Design the top shell of a toy quadcopter. It hides and shields the electronics and carries no flight load. Heights z are measured from the highest plane it may reach (z = 0) down into the craft; x is sideways, y forward.

What it meets:
- four posts, 3.4 mm across, ending at z 6 at (±10, ±25), for 1.4 mm screws driven from outside;
- the frame's floor, 46 x 53 mm, at z 12.7;
- two skirts on that floor, 22 mm long and out to x ±22.6, which rise to z 8.4 just inside the shell's sides and back them when they are pressed.

What it must cover:
- plugs within 24 mm of the centre, reaching up to z 5.1;
- two power leads that loop up to z 2.6 near y -15;
- an aerial wire out to y 32.8, and a socket tray back to y -35.5.

Rotors of 70 mm radius turn about (±84, ±84). The shell should be as light as possible, colourful, and cheap at 100,000 a year. Screw heads must not stand proud.

With no load to carry, weight decides. A sheet of PET, 0.65 mm thick, is vacuum formed over a raised tool, trimmed at the rim and drilled in a jig. A moulded shell of this size would need a thicker wall to fill.

The shell is 49 mm wide and 84.5 long, enough to take in the aerial at the nose and the socket tray at the tail. It still leaves over 11 mm to the rotor discs. It is 12.4 mm deep, so its rim stops 0.3 mm short of the frame's floor and the posts alone carry it.

At each post the sheet is drawn down into a dimple with a 4.4 mm floor, which rests on the post at z 6. That sinks the 2.6 mm screw heads below the surface. The dimples' sides lean 28 degrees, so that the sheet can draw in and come off the tool. The screw holes are 1.7 mm.

CAD program (CadQuery, mm):

```python
"""Canopy."""

import math
import cadquery as cq

CLEAR_14 = 1.7
CANOPY_SCREWS = [(sx * 10, sy * 25) for sx in (1, -1) for sy in (1, -1)]
POST_Z = 6
CANOPY_RIM_Z, CANOPY_T = 12.4, 0.65
CANOPY_OUTLINE = ((0, 42.5), (8, 41.6), (15, 38.6), (20, 33), (23.2, 22), (24.5, 6), (24.5, -8), (23.2, -22), (20.8, -31), (17, -35.6), (12.8, -37), (7.5, -40.4), (0, -42))
CANOPY_ROWS = ((0, 0.2, 0.14), (0.5, 0.46, 0.33), (1.6, 0.67, 0.54), (3.4, 0.84, 0.73), (5.6, 0.925, 0.86), (8, 0.965, 0.94), (10.4, 0.988, 0.98), (CANOPY_RIM_Z, 1, 1))  # z, share of width and length
DIMPLE_D, DIMPLE_DRAFT = 4.4, 28


def tan(degrees):
    return math.tan(math.radians(degrees))


def canopy_body(inset=0.0):
    """The canopy's outside, or with an inset the room in it, which runs past the rim."""
    points = [*CANOPY_OUTLINE, *((-x, y) for x, y in reversed(CANOPY_OUTLINE[1:-1]))]
    width, length = max(x for x, _ in points), max(y for _, y in points)
    sections = []
    for z, across, along in CANOPY_ROWS:
        z += inset * (1 - z / CANOPY_RIM_Z) + (0.05 if inset and z == CANOPY_RIM_Z else 0)
        ring = [cq.Vector(x * across * (1 - inset / width), y * along * (1 - inset / length), z) for x, y in points]
        sections.append(cq.Wire.assembleEdges([cq.Edge.makeSpline(ring, periodic=True, parameters=canopy_steps(points))]))
    body = cq.Workplane(obj=cq.Solid.makeLoft(sections))
    floor, d = POST_Z - CANOPY_T + inset, DIMPLE_D + 1.2 * inset
    dimple = cq.Solid.makeCone(d / 2 + (floor + 1) * tan(DIMPLE_DRAFT), d / 2, floor + 1, cq.Vector(0, 0, -1))
    dimples = cq.Workplane("XY").pushPoints(CANOPY_SCREWS).eachpoint(lambda loc: dimple.moved(loc))
    return body.cut(dimples)


def canopy_steps(points):
    steps = [0.0]
    for a, b in zip(points, [*points[1:], points[0]]):
        steps.append(steps[-1] + math.dist(a, b))
    return steps


def make_canopy():
    screw_holes = (
        cq.Workplane("XY", origin=(0, 0, POST_Z - 1))
        .pushPoints(CANOPY_SCREWS)
        .circle(CLEAR_14 / 2)
        .extrude(1.5)
    )
    return canopy_body().cut(canopy_body(CANOPY_T)).cut(screw_holes)


result = make_canopy()
```
